Please design the seal between a robot forearm and the cover over its belt drive. Spray, fibre dust and some grease reach it.

The datum is the wrist's bend axis, on the forearm's flat side face. The face has two straight edges 110 mm apart and round ends. It runs from 423 mm behind the axis to 55 mm ahead. The cover's rim is 4 mm wide and lies 1 mm inside that outline.

Six M4 screws pass the joint at 75, 222 and 361 mm behind the axis, 45 mm above and below the middle. The cover has bosses 14 mm wide there. A round flange, 96 mm across and centred on the axis, stands up from the face. With the cover tight, the gap at the rim is 0.8 mm. We need 600 a year.

A gap of 0.8 mm suits a 1 mm sheet, which is then squeezed by a fifth. NBR stands both water and grease.

The strip is 4.5 mm wide. Its outer edge lies 1.5 mm inside the forearm's outline, so it does not show or peel. Its inner edge at the round end has a radius of 49 mm, which clears the 48 mm radius of the flange by 1 mm. That leaves about 3.5 mm of the cover's rim bearing on rubber.

At each of the six screws the strip grows into a round lug of 14 mm with a 4.5 mm hole. The lugs seal round the screws and hold the soft ring in place while the cover goes on.

The outline is flat, so a laser cuts it from sheet without a tool.

CAD program (build123d, mm):

```python
"""Cover gasket. It lies on the forearm's side face at z = 0, and the wrist's bend axis passes through x = 795, y = 0."""

from collections import namedtuple
from build123d import *

PX = (1, 0, 0)
PY = (0, 1, 0)
PZ = (0, 0, 1)
CUT = Mode.SUBTRACT
Holes = namedtuple("Holes", "out points d depth tapped sink_d sink fine", defaults=(False, 0, 0, 0))  # out: the way the face looks; fine: the pitch, if not coarse


def seat(at, out):
    """The plane of a face that lies at a point and looks one way."""
    return Plane(at, x_dir=PY if abs(out[0]) == 1 else PX, z_dir=out)


def holes(at, out, pattern, *sizes):
    return Holes(out, [tuple(seat(at, out).from_local_coords(p)) for p in pattern], *sizes)


FOREARM = 795
PITCH = {3: 0.5, 4: 0.7, 5: 0.8, 6: 1, 8: 1.25, 10: 1.5, 12: 1.75, 16: 2}
CLEAR = {3: 3.4, 4: 4.5, 5: 5.5, 6: 6.6, 8: 9, 10: 11, 12: 13, 16: 18}
FORE_FROM = 372
FORE_H = 55
GASKET_T = 1
RIM_SCREWS = [(x, z) for x in (434, 573, 720) for z in (-45, 45)]  # the six screws: places along the forearm, and across it


def pin(at, out, d, length, end_d=None):
    plane = Plane(at, z_dir=Vector(out) * length)
    return Solid.make_cylinder(d / 2, abs(length), plane) if end_d is None else Solid.make_cone(d / 2, end_d / 2, abs(length), plane)


def rod(at, out, d, length, end_d=None, mode=Mode.ADD):
    add(pin(at, out, d, length, end_d), mode=mode)


def pitch_of(h):
    return h.fine or PITCH[h.d]


def drill(*patterns):
    """Plain, counterbored and tapped holes; a tap's drill goes three pitches deeper."""
    for h in patterns:
        steps = [(h.d, h.depth)] + ([(h.sink_d, h.sink)] if h.sink else []) + ([(h.d - pitch_of(h), h.depth + 3 * pitch_of(h))] if h.tapped else [])
        for d, depth in steps:
            add([pin(p, h.out, d, -depth) for p in h.points], mode=CUT)


def forearm_outline(plane, less):
    with BuildSketch(plane) as sketch:
        with Locations(((FORE_FROM + FOREARM + FORE_H) / 2, 0)):
            SlotOverall(FOREARM + FORE_H - FORE_FROM - 2 * less, 2 * (FORE_H - less))
    return sketch.sketch


with BuildPart() as gasket:
    extrude(forearm_outline(Plane.XY, 1.5), GASKET_T)
    extrude(forearm_outline(Plane.XY, 6), GASKET_T, mode=CUT)
    for x, z in RIM_SCREWS:
        rod((x, z, 0), PZ, 14, GASKET_T)
    drill(holes((0, 0, GASKET_T), PZ, RIM_SCREWS, CLEAR[4], GASKET_T))

result = gasket.part
```
